This leg stands at the +x, +y corner of a four-legged stool for dry, heated kitchens. Measure x and y from the stool's middle, z from the floor, in mm.
- Centre line: from x = y = 148.9 at the floor to x = y = 78.0 at z 577, under a level disc. The foot stays within 165 both ways.
- On the -x side, rung ends of 18.3 go 13 deep at z 175 and 372, the upper one 18.65 in the outer 3, and an 8 mm dowel 9 deep at z 566.
- On the -y side, rung ends of 18.4 go 12.5 deep at z 203 and 400. An apron's tongue, 6.9 thick and 20 long, fills the top 25.
- From the +x side, 6 x 60 screws enter at z 175 and 546, heads 12 across and 3 high, under plugs 6 long for 12.7 holes. 35 to 39 of each must pass the inner face.
- Loads: 630 N upward at the foot, 400 N on any rung.
- 40,000 a year.

The holes decide this leg's section. Measured level, a 32 mm square leg is 32.2 mm through. A 13 mm socket and a 9 mm counterbore, for the screw head and its plug, leave 10.2 mm under the head, and 37 mm of the screw passes the inner face.

Bending is mild. The foot stands 21.5 mm outboard of the lower socket, so 630 N gives 13.5 Nm each way. If the holes left only a third of the solid section modulus of 5,460 mm³, that would still be 15 MPa, against about 100 MPa for ash.

I plane ash on a four-side moulder to one section with R3 edges, saw both ends level at the compound angle, and bore in an angled fixture. The sockets are 18.5 mm, with flat floors and at least 9.5 mm of wood between neighbours. The mortise is 7 mm wide, open at the top and round at the bottom, and ends about 5 mm above the upper screw hole.

CAD program (FreeCAD, mm):

```python
"""Right leg."""

from math import cos, radians, tan
import FreeCAD as App
import Part
from FreeCAD import Vector

HEIGHT, FOOTPRINT = 620, 330
DISC_T = 20
DISC_GAP = 3
SPLAY, LEG, LEG_EDGE = 7, 32, 3
LOWER_CROSS_Z, UPPER_CROSS_Z, STAGGER = 175, 372, 28
SOCKET_D, SOCKET_DEPTH, END_PLAY, LEAD_IN = 18.5, 13, 0.5, 1
TENON_T, TENON_H, TENON_L = 7, 25, 20  # in a mortise that is open under the fixed disc
DOWEL_D = 8
DOWEL_IN_LEG = 9
DOWEL_DROP = 11
APRON_SCREW_DROP = 31
COUNTERBORE_D, COUNTERBORE_DEPTH = 12.7, 9  # for a 1/2 inch screw-hole button
FRAME_CLEAR_D = 6.5
SLOPE = tan(radians(SPLAY))
LEG_HALF = LEG / 2 / cos(radians(SPLAY))
LEG_TOP = HEIGHT - 2 * DISC_T - DISC_GAP
LOWER_SIDE_Z, UPPER_SIDE_Z = LOWER_CROSS_Z + STAGGER, UPPER_CROSS_Z + STAGGER
CROSS_ZS, SIDE_ZS = (LOWER_CROSS_Z, UPPER_CROSS_Z), (LOWER_SIDE_Z, UPPER_SIDE_Z)
SCREW_ZS, DOWEL_Z = (LOWER_CROSS_Z, LEG_TOP - APRON_SCREW_DROP), LEG_TOP - DOWEL_DROP


def leg_at(z):
    """From the stool's middle to a leg's centre line, along x or y, at height z."""
    return FOOTPRINT / 2 - LEG_HALF - z * SLOPE


def leg_face(z):
    """The same to the leg's inner faces."""
    return leg_at(z) - LEG_HALF


def placement(origin, x_dir, normal):
    return App.Placement(origin, App.Rotation(x_dir, normal.cross(x_dir), normal, "ZXY"))


def leg_plane(hand):
    """The foot of a leg of the +x frame, with z up the leg; hand is 1 at +y and -1 at -y."""
    return placement(
        Vector(leg_at(0), hand * leg_at(0), 0), Vector(1, 0, SLOPE), Vector(-SLOPE, -hand * SLOPE, 1)
    )


def mortise_plane(hand):
    """The face on which a side apron's shoulder bears, at the leg's top, with z into the leg."""
    turn = leg_plane(hand).Rotation
    return placement(
        Vector(leg_at(LEG_TOP), hand * leg_face(LEG_TOP), LEG_TOP),
        turn.multVec(Vector(1, 0, 0)),
        turn.multVec(Vector(0, hand, 0)),
    )


def screw_seat(hand, z):
    return Vector(leg_at(z) + LEG_HALF - COUNTERBORE_DEPTH, hand * leg_at(z), z)


def leg_holes(hand):
    """Each kind of hole in a leg: the way that it opens, its diameter, and the middles of its floors."""
    def across(z, depth):
        return Vector(leg_face(z) + depth, hand * leg_at(z), z)

    return {
        "counterbores": (Vector(1, 0, 0), COUNTERBORE_D, [screw_seat(hand, z) for z in SCREW_ZS]),
        "screw holes": (Vector(1, 0, 0), FRAME_CLEAR_D, [across(z, -LEAD_IN) for z in SCREW_ZS]),
        "cross sockets": (Vector(-1, 0, 0), SOCKET_D, [across(z, SOCKET_DEPTH) for z in CROSS_ZS]),
        "dowel hole": (Vector(-1, 0, 0), DOWEL_D, [across(DOWEL_Z, DOWEL_IN_LEG + END_PLAY)]),
        "side sockets": (
            Vector(0, -hand, 0),
            SOCKET_D,
            [Vector(leg_at(z), hand * (leg_face(z) + SOCKET_DEPTH), z) for z in SIDE_ZS],
        ),
    }


hand = 1

# The leg is made where it stands in the stool, then laid into its own frame
leg = Part.makeBox(LEG, LEG, 2 * HEIGHT, Vector(-LEG / 2, -LEG / 2, -HEIGHT))
leg = leg.makeFillet(LEG_EDGE, [e for e in leg.Edges if e.Length > 2 * LEG])
leg.Placement = leg_plane(hand)
leg = leg.common(
    Part.makeBox(2 * FOOTPRINT, 2 * FOOTPRINT, LEG_TOP, Vector(-FOOTPRINT, -FOOTPRINT, 0))
)
for way, d, floors in leg_holes(hand).values():
    for floor in floors:
        leg = leg.cut(Part.makeCylinder(d / 2, LEG, floor, way))

r, straight, depth = TENON_T / 2, TENON_H - TENON_T / 2, TENON_L + END_PLAY
a, b = Vector(r, -straight, -depth), Vector(r, straight, -depth)
c, d = Vector(-r, straight, -depth), Vector(-r, -straight, -depth)
slot = Part.Wire([
    Part.LineSegment(a, b).toShape(),
    Part.Arc(b, Vector(0, TENON_H, -depth), c).toShape(),
    Part.LineSegment(c, d).toShape(),
    Part.Arc(d, Vector(0, -TENON_H, -depth), a).toShape(),
])
mortise = Part.Face(slot).extrude(Vector(0, 0, 2 * depth))
mortise.Placement = mortise_plane(hand)
leg = leg.cut(mortise)

own = leg_plane(hand).inverse()
leg.Placement = own.multiply(leg.Placement)
result = leg
Part.show(result)
```
